Outer half of a drone arm's hinge, folding 90° down. Datum: joint plane, on the tube axis; x outward, z up.
- Fold axis at x 0, z -28, in two flanged bushes: 8 mm outside, flanges 12 x 1 mm. The fork's gap is 19.2 mm, from y -9 to y 10.2. On +y it also holds the 1 mm flange of a brake sleeve, which disc springs press on the bush flanges with 1,200 N.
- Open, it butts on the fork at x 0. Folded, it must stop against the fork's heel, 7.05 mm from the fold axis.
- It holds a 35 ±0.15 mm tube from x 11.5, pinned by a 4 mm rivet from above at x 47. A cable guide, 30.8 mm across with a 34.8 x 1.5 mm flange, sits at the tube's end.
- A latch 10 mm wide turns on a 4 mm dowel at x 15, z 26, and rests on a floor at z 19.6. Its 7 mm spring stands at x 31, z 18.8.
- Thrust: 137 N up at x 300.
- Outdoors, sprayed; 2,000 a year.

Thrust puts 41 N m on the joint and presses its upper faces together. Over the 48 mm from the socket's top to the fold axis, the bushes see about 860 N, or 8 MPa on the lug's bore. That suits 6061, milled from a block in four set-ups, with the bush and dowel holes reamed.

The socket is 40 mm outside and 61 mm long. Its 35.2 mm bore starts at x 10, and the 31 mm bore behind it takes the cable guide, whose flange the tube traps. A 1.5 mm slit on both sides, 26 mm long, lets two M3 screws in side ears close it on any tube in tolerance.

Below, a 16 mm lug leaves room for both bush flanges and the brake sleeve's, with 0.2 mm to spare. Its underside is 7 mm from the fold axis, so it lands on the heel at 90°. On top, two cheeks stand 10.4 mm apart and carry the latch's dowel. The spring's seat is sunk 0.8 mm below the latch's floor and still leaves 1.2 mm over the bore.

CAD program (CadQuery, mm):

```python
"""Hinge tongue."""

import math
import cadquery as cq

FOLD_DROP = 28
CLEAR = {3: 3.4, 4: 4.5, 5: 5.5, 6: 6.6}
LEAD_IN = 0.5
SLIT = 1.5
SOCKET_D = 40
SOCKET_BORE = 35.2
SOCKET_FLAT = 19.6
SOCKET_FLOOR = 10
HINGE_BORE = 31
PIN_HOLE_D = 4.1
TONGUE_L = 61
TONGUE_EAR_X = 56
TONGUE_PIN_X = 47
EAR_L, EAR_HALF, EAR_TOP, EAR_BOTTOM, EAR_SCREW_Y, EAR_SPOT_D, SLIT_L, BLEND_R = 10, 28, 4, -6, 24, 6, 26, 7.5
LUG_R, LUG_TOP = 7, -22
TONGUE_LUG = (16, 20, -35)
BUSH_D = 8
CHEEK_W = 20
CHEEK_GAP = 10.4
CHEEK_TOP = 31
CHEEK_R = 4
TONGUE_CHEEK_L = 22
DOWEL_D = 4
DOWEL_PRESS = 0.02
LATCH_AT = (15, 26)
SPRING_X = 31
SPRING_SEAT_D = 7.5
SPRING_FOOT = 18.8


def rod(d, z0, z1, points):
    """Upright rods at the given points."""
    return cq.Workplane("XY", origin=(0, 0, z0)).pushPoints(points).circle(d / 2).extrude(z1 - z0)


def cross_rod(d, x, z, y_half):
    """A rod along Y, centred on y = 0."""
    return cq.Workplane("XZ").center(x, z).circle(d / 2).extrude(y_half, both=True)


def slab(x0, x1, y0, y1, z0, z1):
    return cq.Workplane("XY").box(x1 - x0, y1 - y0, z1 - z0, centered=False).translate((x0, y0, z0))


def socket_section(x0, x1, y_half, z0, z1):
    """The socket's circle with a block laid across it and blended in."""

    def in_corner(edge):
        c = edge.Center()
        return abs(math.hypot(c.y, c.z) - SOCKET_D / 2) < 1e-3 and abs(c.z) > 1

    return (
        cq.Workplane("YZ", origin=(x0, 0, 0))
        .circle(SOCKET_D / 2)
        .extrude(x1 - x0)
        .union(slab(x0, x1, -y_half, y_half, z0, z1))
        .edges("|X")
        .filter(in_corner)
        .fillet(BLEND_R)
    )


lug_w, lug_l, foot = TONGUE_LUG

# Lug, with its round back around the fold axis
lug = socket_section(0, lug_l, lug_w / 2, foot, 0).faces("<Z").edges(">X").fillet(LUG_R - 1)
lug_back = (
    cq.Workplane("XZ")
    .moveTo(0, LUG_TOP)
    .lineTo(-math.sqrt(LUG_R**2 - (LUG_TOP + FOLD_DROP) ** 2), LUG_TOP)
    .threePointArc((-LUG_R, -FOLD_DROP), (0, -FOLD_DROP - LUG_R))
    .close()
    .extrude(lug_w / 2, both=True)
)

cheeks = (
    socket_section(0, TONGUE_CHEEK_L, CHEEK_W / 2, 0, CHEEK_TOP)
    .faces(">Z")
    .edges(">X")
    .fillet(CHEEK_R)
)

ears = socket_section(
    TONGUE_EAR_X - EAR_L / 2, TONGUE_EAR_X + EAR_L / 2, EAR_HALF, EAR_BOTTOM, EAR_TOP
)

# Stepped bore with a lead-in at each end
bore = (
    cq.Workplane("XY")
    .polyline(
        [
            (0, 0),
            (0, HINGE_BORE / 2 + LEAD_IN),
            (LEAD_IN, HINGE_BORE / 2),
            (SOCKET_FLOOR, HINGE_BORE / 2),
            (SOCKET_FLOOR, SOCKET_BORE / 2),
            (TONGUE_L - LEAD_IN, SOCKET_BORE / 2),
            (TONGUE_L, SOCKET_BORE / 2 + LEAD_IN),
            (TONGUE_L, 0),
        ]
    )
    .close()
    .revolve(360, (0, 0, 0), (1, 0, 0))
)

ear_screws = [(TONGUE_EAR_X, side * EAR_SCREW_Y) for side in (-1, 1)]

result = (
    cq.Workplane("YZ")
    .circle(SOCKET_D / 2)
    .extrude(TONGUE_L)
    .union(lug)
    .union(lug_back)
    .union(cheeks)
    .union(ears)
    .cut(bore)
    .cut(slab(0, TONGUE_L, -CHEEK_GAP / 2, CHEEK_GAP / 2, SOCKET_FLAT, CHEEK_TOP))
    .cut(slab(TONGUE_L - SLIT_L, TONGUE_L, -EAR_HALF, EAR_HALF, -SLIT / 2, SLIT / 2))
    .cut(rod(EAR_SPOT_D, EAR_TOP, SOCKET_D, ear_screws))
    .cut(rod(CLEAR[3], 0, EAR_TOP, ear_screws))
    .cut(rod(3, EAR_BOTTOM - 2, 0, ear_screws))
    .cut(rod(PIN_HOLE_D, 0, SOCKET_D, [(TONGUE_PIN_X, 0)]))
    .cut(cross_rod(DOWEL_D - DOWEL_PRESS, *LATCH_AT, CHEEK_W))
    .cut(cross_rod(BUSH_D, 0, -FOLD_DROP, lug_w / 2))
    .cut(rod(SPRING_SEAT_D, SPRING_FOOT, SOCKET_D, [(SPRING_X, 0)]))
)
```
